Eight posts hold the top deck of a drone above its bottom plate; that makes 3,200 a year. The gap between the two plates' facing sides is 55 mm. From below, an M4 × 12 countersunk screw comes through the 4 mm bottom plate and reaches 8 mm into the post. From above, an M4 × 10 button screw comes through the 3 mm deck and reaches 7 mm in. Two of the posts pass through an 8.8 mm hole in a plastic tray. The deck carries batteries that press down with up to 113 N at full thrust; assume one post may see all of it, in tension or compression. The deck comes off for service, so the threads must stand repeated use. Outdoors, with vibration.

A post 55 mm long with a thread in each end is a bar-lathe part. I choose 6061-T6: it is light, and it holds an M4 thread through repeated service better than a plastic post would.

The diameter is 8 mm. It passes the tray's 8.8 mm hole with 0.4 mm a side and leaves 2 mm of wall round the M4 thread. The stress is small: 113 N over the ring outside the thread, 38 mm², is 3 MPa.

Each end is tapped 10 mm deep, so the 8 mm and 7 mm screw ends never bottom before they clamp. The core hole runs to 13 mm to give the tap room. The middle stays solid, since drilling through would save little and take longer. Both ends have 0.5 mm chamfers, so no burr lifts the post off its plate.

The part in CadQuery (millimetres):

```python
"""Long standoff."""

import cadquery as cq

PITCH = {2: 0.4, 2.5: 0.45, 3: 0.5, 4: 0.7, 5: 0.8, 10: 1.5}
DRILL_POINT = 0.3  # of a drill's diameter
LEAD_IN = 0.5
PLATE_T = 4
BOTTOM_Z = 1
ARM_Z = BOTTOM_Z + PLATE_T
DECK_Z = 60
TAP_DEEP, TAP_DRILL_DEEP = 10, 13  # blind M4 holes
STANDOFF_D = 8


def blind_m4(z, way):
    core = (4 - PITCH[4]) / 2
    steps = [(0, 0), (2, 0), (2, TAP_DEEP), (core, TAP_DEEP), (core, TAP_DRILL_DEEP), (0, TAP_DRILL_DEEP + DRILL_POINT * 2 * core)]
    profile = [(r, z + way * deep) for r, deep in steps]
    return cq.Workplane("XZ").polyline(profile).close().revolve(360, (0, 0, 0), (0, 1, 0))


length = DECK_Z - ARM_Z

post = (
    cq.Workplane("XY")
    .circle(STANDOFF_D / 2)
    .extrude(length)
    .edges("%CIRCLE")
    .chamfer(LEAD_IN)
    .cut(blind_m4(0, 1))
    .cut(blind_m4(length, -1))
)
if length < 2 * TAP_DRILL_DEEP + 2:
    post = post.cut(cq.Workplane("XY").circle((4 - PITCH[4]) / 2).extrude(length))

result = post
```
